A drone's rotor stands at the end of this arm, which also carries the motor's leads inside it. The inner end is bonded 45 mm deep in a socket of 30.2 mm bore, with vertical 3.3 mm rivet holes 29 mm from the tube's end. The outer end bottoms in a 28 mm long split clamp of 30.1 mm bore, 414 mm from the inner end, where a 4 mm dog screw enters horizontally at 397 mm. The rotor's axis is at 445 mm and lifts 147 N at peak. Both neighbours have 22 mm ways for the leads. The tube lives outdoors; 240 a year.

The worst bending is at the socket's mouth, 400 mm from the rotor: 147 N x 400 mm = 59 N·m. A 30 mm tube with a 1.2 mm wall has a section modulus of 752 mm³, so it sees 78 MPa, against about 275 for 6061-T6 at yield. The motor rises about 4 mm at peak thrust. The 27.6 mm bore is wider than the lead ways at both ends.

It is stock tube, sawn to 414 mm and anodised. The vertical rivet hole goes through both walls, and the 4.2 mm dog hole through one wall only. They are square to each other, and that angle sets the motor upright, so both are drilled in one jig.

The model, in build123d:

```python
"""Arm tube."""

from build123d import *

RIVET_HOLE = 3.3
ROTOR_R = 750
FACE_R = 300
SOCKET_FLOOR = 5
ARM_RIVET_X = 34
ARM_D, ARM_WALL = 30, 1.2
CLAMP_END = -31
PINCH_X = -48
DOG_HOLE = 4.2
ARM_START = FACE_R + SOCKET_FLOOR
ARM_L = ROTOR_R + CLAMP_END - ARM_START
UNDER = (Align.CENTER, Align.CENTER, Align.MAX)


def at(origin, z, x=None):
    return Plane(origin, x_dir=x, z_dir=z).location


def drilled(d, depth):
    Cylinder(d / 2, depth, align=UNDER, mode=Mode.SUBTRACT)


ARM_CROSS_HOLE, ARM_DOG_HOLE = ARM_RIVET_X - SOCKET_FLOOR, ROTOR_R + PINCH_X - ARM_START

with BuildPart() as tube:
    with BuildSketch(Plane.YZ):
        Circle(ARM_D / 2)
        Circle(ARM_D / 2 - ARM_WALL, mode=Mode.SUBTRACT)
    extrude(amount=ARM_L)
    with Locations((ARM_CROSS_HOLE, 0)):
        Hole(RIVET_HOLE / 2)
    with Locations(at((ARM_DOG_HOLE, ARM_D / 2, 0), (0, 1, 0))):
        drilled(DOG_HOLE, ARM_D / 2)

result = tube.part
```
